A spraying drone needs a crosswise bar under its rear rotors to hold four nozzles. From the bar's middle, the nozzles' clamps sit at 314 and 731 mm on each side and are 16 mm wide; two brackets, 20 mm wide, support the bar at 370 mm on each side. All of them are slit collars of 12 mm bore that slide on from the ends. The liquid runs in separate hoses tied alongside. Each outer nozzle with its clamp and hose weighs about 60 g, and a hard landing multiplies that by seven. The bar must end within 850 mm of the middle, and it lives in spray and mud. Yearly need: 30.

The collars fix the outside at 12 mm and need a smooth, straight bar. Since no liquid runs inside, a plain open tube will do.

The outer nozzle hangs 361 mm beyond its bracket. At seven times its weight, 60 g pulls with 4.1 N, which makes 1.5 N m. A 1 mm wall has a section modulus of 88 mm³, so this makes only 17 MPa, and the overhang's own weight adds about 5. 6061-T6 is ample, and a stronger alloy would gain nothing.

The length is 1,504 mm: the ends stand 13 mm beyond the outer clamps, well inside the limit. The tube is cut to length, and both outer edges are chamfered 0.4 mm, which leads the ends into the collars and takes off the sharp rim. It has no holes, so the clamps can be set anywhere along it. Anodising guards it against the spray.

The model, in build123d:

```python
"""Boom."""

from build123d import *

TUBE_D, TUBE_WALL = 25, 1
ENTRY = (26, 10)
DOWEL_HOLE_D = 4.1
PIN_D = 3
BOOM_L = 1504
BOOM_D = 12
BOOM_WALL = 1
BOOM_CHAMFER = 0.4
X = Vector(1, 0, 0)
CUT = Mode.SUBTRACT


def rod(d, a, b):
    a, b = Vector(a), Vector(b)
    return Solid.make_cylinder(d / 2, (b - a).length, Plane(origin=a, z_dir=b - a))


def tube(length, d=TUBE_D, wall=TUBE_WALL, dowels=(), pins=(), slots=()):
    with BuildPart() as part:
        with BuildSketch(Plane.YZ):
            Circle(d / 2)
            Circle(d / 2 - wall, mode=CUT)
        extrude(amount=length / 2, both=True)
        for x, side in dowels:
            add(rod(DOWEL_HOLE_D, X * x, X * x + side * d), mode=CUT)
        for x in pins:
            add(rod(PIN_D, (x, 0, -d), (x, 0, d)), mode=CUT)
        for x, side in slots:
            with BuildSketch(Plane(origin=X * x, x_dir=X, z_dir=side)):
                SlotOverall(*ENTRY)
            extrude(amount=d, mode=CUT)
    return part.part


with BuildPart() as part:
    add(tube(BOOM_L, BOOM_D, BOOM_WALL))
    chamfer(part.edges().filter_by(GeomType.CIRCLE).group_by(SortBy.RADIUS)[-1], BOOM_CHAMFER)

result = part.part
```
